Two batteries of a glass lifter are changed from the side. This part guides them in and keeps them from shifting along the machine.

- Batteries: 410 long, 110 wide, 286 high, 35 kg each, size tolerance 2 mm. They lie side by side at 124 mm centres.
- Datum: on the flat steel floor, midway between them, at their rear ends. x runs toward the hatch.
- A stop plate, 200 wide and 10 thick, stands behind them from x = -10 to 0. A clamp at the hatch draws them against it by an M8 rod, which runs midway between them, 140 above the floor.
- The hatch opens at x = 442, is 250 wide, is centred on the batteries and is level with the floor.
- Load: about 140 N along the machine in hard braking; knocks as a battery is pushed in.
- Damp, with possible acid traces.
- 150 a year.

The batteries slide on the floor itself, so a base would only add a step at the hatch. A low rim on three sides is enough, and it comes from one flat S355 plate, laser cut as a U and welded to the floor.

The rim is 10 mm high and 12 mm wide. Its sides stand 240 mm apart. The pair measures 124 + 110 = 234 mm, so 3 mm remain on each side for the case tolerance. The clamp's 8 mm rod stands in the 14 mm gap between them, also with 3 mm on each side, and keeps them from closing up.

Over the last 30 mm the opening flares by 6 mm a side to 252 mm, which catches a battery that comes in askew. The sides end at x = 410, level with the battery fronts, and the end toward the hatch is open.

The closed end lies against the back of the stop plate at x = -10. Braking puts only 140 N on the rim, so its size follows from guiding and welding, not from strength.

The model, in FreeCAD:

```python
"""Battery tray. Guides the batteries in from the hatch, toward which it is open.

The origin lies on the floor, 190 mm from the brief's datum toward the hatch: the batteries' rear ends are at x = -190 here.
"""

import FreeCAD as App
import Part
from FreeCAD import Vector

BATTERY, BATTERY_X, BATTERY_YS, BATTERY_PLAY = (410, 110, 286), 15, (781, 905), 3  # front-terminal cases, +-2
BATTERY_BACK = BATTERY_X - BATTERY[0] / 2
BATTERY_STOP = (200, 200, 10)
TRAY_H, TRAY_RIM = 10, 12


def upright_edges(shape, x):
    """The tray's vertical edges at x."""
    return [e for e in shape.Edges
            if abs(e.CenterOfMass.x - x) < 1e-4 and abs(e.CenterOfMass.z - TRAY_H / 2) < 1e-4]


inside, back, mouth = (BATTERY_YS[1] - BATTERY_YS[0] + BATTERY[1]) / 2 + BATTERY_PLAY, BATTERY_BACK - BATTERY_STOP[2], BATTERY_BACK + BATTERY[0]
half = [(back, inside), (mouth - 30, inside), (mouth, inside + TRAY_RIM / 2), (mouth, inside + TRAY_RIM), (back - TRAY_RIM, inside + TRAY_RIM)]
corners = [Vector(x, y, 0) for x, y in half + [(x, -y) for x, y in half[::-1]]]

tray = Part.Face(Part.makePolygon(corners + corners[:1])).extrude(Vector(0, 0, TRAY_H))
tray = tray.makeFillet(10, upright_edges(tray, back - TRAY_RIM))
tray = tray.makeFillet(3, upright_edges(tray, back))

result = tray
Part.show(result)
```
